A 25 mm axle of quenched and tempered 42CrMo4 carries two wheels that press a rubber track down. We need the mount for its inner end, on the outer face of a frame rail. A bracket holds the outer end. Measure from the axle's centre, x forward and z up.

- The rail's face spans z −123 to −47. Three M8 screws come through it from inside, at x −40, 30 and 74, all at z −77.
- The track's edge runs 14 mm outside the rail's face.
- The axle ends level with the rail's face. A spacer on it, 32 across with a 26 bore, stands against the mount's outer face.
- A carriage roller's screw head, 17.5 mm across, sticks out 4 mm past that face. It comes back as far as x 50, z −9, and otherwise moves ahead of there.
- In reverse at peak torque, about 3.4 kN reaches this mount, up and forward at 50 degrees.

The axle must stand square to the rail. Wet and muddy; ten needed a year.

There are only 14 mm between rail and track, so the mount is a flat plate. At 8 thick it leaves 6 to the track and still gives the M8 screws a full thread. Tapping the plate avoids nuts, for which there is no room.

The axle goes through a 25.3 hole and is welded in, which holds it square without a deep hub. The spacer needs the outer face flat, so the weld goes on the back, which is open above the rail. The axle ends flush there: its end needs a 4 mm bevel for the weld to fill, and the bead is ground flush. 42CrMo4 can crack if it is welded cold, so the joint is first heated to about 250 °C, and afterwards cooled slowly.

The base is 148 long, because the load acts 77 above the screws and tries to turn the plate. With the screws spread over 114, the rear one takes about 3.0 kN, which an M8 carries easily.

Above the base, the front edge is cut back to a narrow neck. The roller's screw head then passes about 14 clear at its rearmost point.

The blank is laser-cut from S355, drilled and tapped, then tumbled. It is painted after the axle is welded in.

The model, in CadQuery:

```python
"""Hold-down foot, drawn flat about the axle's centre: x forward, y up (the brief's z), thickness along z.
HOLD_DOWN and HOLD_FOOT_BOLTS are the places of axle and screws on the whole machine."""

import cadquery as cq


def minus(a, b):
    return a[0] - b[0], a[1] - b[1]


PLATE = 8
WELD_GAP = 0.3  # on a hole that takes a welded piece
HOLD_DOWN = (432, 321)
HOLD_FOOT_BOLTS = [(x, 244) for x in (392, 462, 506)]


def plate(corners, thickness):
    """A flat piece on z = 0; each corner's third number rounds it."""
    body = cq.Workplane("XY").polyline([c[:2] for c in corners]).close().extrude(thickness)
    for x, y, radius in corners:
        corner = cq.selectors.NearestToPointSelector((x, y, thickness / 2))
        body = body.edges("|Z").edges(corner).fillet(radius)
    return body


shape = [(-24, 34, 22), (-56, -62, 10), (-56, -96, 8), (92, -96, 6), (92, -62, 10), (30, -32, 15), (22, 34, 22)]  # hollow in front, to clear the rear roller's screw

result = (
    plate(shape, PLATE)
    .faces(">Z")
    .workplane(origin=(0, 0, PLATE))
    .hole(25 + WELD_GAP)
    .pushPoints([minus(p, HOLD_DOWN) for p in HOLD_FOOT_BOLTS])
    .hole(8)
)
```
